Two of these hang from each jaw shaft of a bag gripper and carry the bars that hold its fingers. With the jaw shut, measure from the shaft's axis.

The shaft is 25 mm in diameter, with an 8 × 7 key on top that stands 3 mm proud and is 22 mm long. A 32 mm spacer butts against the inner side, and the shaft runs 21.5 mm past it. A screw and washer on the shaft's end must clamp your part, not the shaft. Two 20 × 20 bars lie against the outward side, 33 mm from the axis, centred 92 and 182 mm below it. Each is held by an M8 screw from outside, which sits 11 mm past the spacer's end and reaches 15 mm into your part.

The cylinder can put 180 N m into the jaw, and if one end catches, a single arm takes all of it. Keep it light, since it swings and rides on a robot. 1,600 a year.

Light and stiff points to 6061-T6, if the key allows it. With the whole 180 N m on one arm, the key presses 14.4 kN on 3 × 22 mm, or 218 MPa. That is below the alloy's yield of about 275 MPa, and it happens only when a jaw catches.

The thickness is 22 mm, so the arm stands 0.5 mm past the shaft's end and the washer clamps it.

The outward side is one flat, 33 mm from the axis, because both bars seat on it. The other side tapers: 64 mm deep at the hub, about 28 mm from 90 mm down, 26 mm at the foot. The weakest place is the upper bar's screw hole, where the section modulus is about 2,000 mm³. Even the full 180 N m gives only 90 MPa there.

I mill the outline from a block, ream the bore, broach the keyway and tap two M8 holes 17 mm deep.

CAD program (CadQuery, mm):

```python
"""Jaw arm. The shaft's axis is z, x points up and y outward."""

import cadquery as cq

PITCH = {3: 0.5, 4: 0.7, 5: 0.8, 6: 1, 8: 1.25, 10: 1.5, 12: 1.75, 16: 2, 20: 2.5}  # ISO 261, coarse
LEAD_IN = 0.6  # chamfer of bores, spigots and shaft ends


def lead_in(d):
    return d + 2 * LEAD_IN


JAW_BEARING = (25, 47, 12)
JAW_ARM_T = 22
JAW_FACE = 33
JAW_KEY = (8, 7, 22)
BAR_DOWN = (92, 182)
BAR_THREAD = (8, 17)  # diameter, depth
JAW_ARM_SIDE = [(31, -31, 30), (31, JAW_FACE, 31), (-195, JAW_FACE, 3), (-195, 7, 8), (-80, 5, 60), (-25, -31, 25)]


def outline(points, thickness):
    """A plate through corners (x, y, radius)."""
    plate = cq.Workplane("XY").polyline([p[:2] for p in points]).close().extrude(thickness)
    for x, y, radius in points:
        plate = plate.edges(cq.selectors.NearestToPointSelector((x, y, thickness / 2))).fillet(radius)
    return plate


def tap_drill(d):
    return round(d - PITCH[d] + 0.01, 1)


def key_depth(key):
    return {6: 3.5, 7: 4, 8: 5}[key[1]]


def keyway_reach(shaft, key):
    return shaft / 2 + key[1] - key_depth(key) + 0.3


def hub_keyway(shaft, key, z0, z1):
    return (
        cq.Workplane("XY", origin=(0, 0, z0))
        .box(keyway_reach(shaft, key), key[0], z1 - z0, centered=(False, True, False))
    )


part = outline(JAW_ARM_SIDE, JAW_ARM_T)

# shaft
part = (
    part.copyWorkplane(cq.Workplane("XY", origin=(0, 0, JAW_ARM_T)))
    .pushPoints([(0, 0)])
    .cskHole(JAW_BEARING[0], lead_in(JAW_BEARING[0]), 90)
)

# bars: the drill of a blind thread runs three pitches further
d, depth = BAR_THREAD
bars = [(0, -down) for down in BAR_DOWN]
part = (
    part.copyWorkplane(cq.Workplane("ZX", origin=(0, JAW_FACE, JAW_ARM_T / 2)))
    .pushPoints(bars)
    .hole(tap_drill(d), depth + 3 * PITCH[d])
    .pushPoints(bars)
    .hole(d, depth)
)

part = part.cut(hub_keyway(JAW_BEARING[0], JAW_KEY, 0, JAW_ARM_T))

result = part
```
